- Passes the drive between two gears inside a swinging wheel arm, without changing the direction of rotation.
- Driving gear: 30 teeth, centre 26.45 mm to one side. Driven gear: 48 teeth, centre 33.65 mm to the other, in line. Both have module 0.8, 20° and a 5 mm face.
- Runs on a fixed 4 mm pin through a bronze bush, 5.97 mm outside and 5 mm long, which is bonded into this gear.
- Axial space between the arm's floor and its cover: 6 mm. Radial room: 31.4 mm diameter.
- Worst load: 5.6 N m at the driven gear when a wheel jams, in either direction. About 87 rpm at full speed.
- Greased, in a closed housing.
- 80 a year.

The two centre distances leave 36 teeth, with 0.05 mm of play in each mesh. At 5.6 N m the tooth force is 5.6 / 0.0192 = 292 N. Against the 24 mm driving gear that presses the flanks with 475 x √(292 / (5 x 24) x 1.83), about 1,000 MPa. Soft steel would pit, so the gear is hobbed from 16MnCr5 and case-hardened.

An idler's pin feels both tooth forces, 584 N. Over the 4 x 5 mm bush that is 29 MPa, which bronze carries.

A 0.4 mm hub of 9.6 mm diameter on each side keeps the teeth off the housing walls. The total length is 5.8 mm, which leaves 0.2 mm of end play.

Six 6.5 mm holes on an 8.2 mm radius take out weight. They leave just under 2 mm of metal below the tooth roots, and as much round the bore.

CAD program (FreeCAD, mm):

```python
"""Arm idler."""

import math
import FreeCAD as App
import Part
from FreeCAD import Vector

MODULE = 0.8
BACKLASH = 0.05
IDLER_TEETH = 36
GEAR_FACE = 5
GEAR_HUB = 0.4
GEAR_HUB_D = 9.6
GEAR_LONG = GEAR_FACE + 2 * GEAR_HUB
BUSH_D = 6


def polar(r, angle, z=0):
    return Vector(r * math.cos(math.radians(angle)), r * math.sin(math.radians(angle)), z)


def toothed(module, teeth):
    """Involute spur teeth, 20 degrees, with one tooth on +x."""
    pitch_r = module * teeth / 2
    base, tip, root = pitch_r * math.cos(math.radians(20)), pitch_r + module, pitch_r - 1.25 * module
    involute = lambda r: math.tan(math.acos(base / r)) - math.acos(base / r)
    half = lambda r: math.degrees((math.pi * module / 2 - BACKLASH) / (2 * pitch_r) + involute(pitch_r) - involute(r))
    step = 360 / teeth
    edges = []
    for k in range(teeth):
        mid = k * step
        rise = [polar(r, mid - half(r)) for r in (base, pitch_r, tip)]
        fall = [polar(r, mid + half(r)) for r in (tip, pitch_r, base)]
        foot, heel = polar(root, mid - half(base)), polar(root, mid + half(base))
        edges += [
            Part.LineSegment(foot, rise[0]).toShape(),
            Part.Arc(*rise).toShape(),
            Part.Arc(rise[2], polar(tip, mid), fall[0]).toShape(),
            Part.Arc(*fall).toShape(),
            Part.LineSegment(fall[2], heel).toShape(),
            Part.Arc(heel, polar(root, mid + step / 2), polar(root, mid + step - half(base))).toShape(),
        ]
    return Part.Face(Part.Wire(edges))


def gear_holes(count, d, radius):
    return [Part.makeCylinder(d / 2, GEAR_FACE, polar(radius, 360 * (k + 0.5) / count, GEAR_HUB)) for k in range(count)]


wheel = toothed(MODULE, IDLER_TEETH).extrude(Vector(0, 0, GEAR_FACE))
wheel.translate(Vector(0, 0, GEAR_HUB))
wheel = wheel.fuse(Part.makeCylinder(GEAR_HUB_D / 2, GEAR_LONG)).removeSplitter()
wheel = wheel.cut(Part.makeCylinder(BUSH_D / 2, GEAR_LONG))
for hole in gear_holes(6, 6.5, 8.2):
    wheel = wheel.cut(hole)

result = wheel
Part.show(result)
```
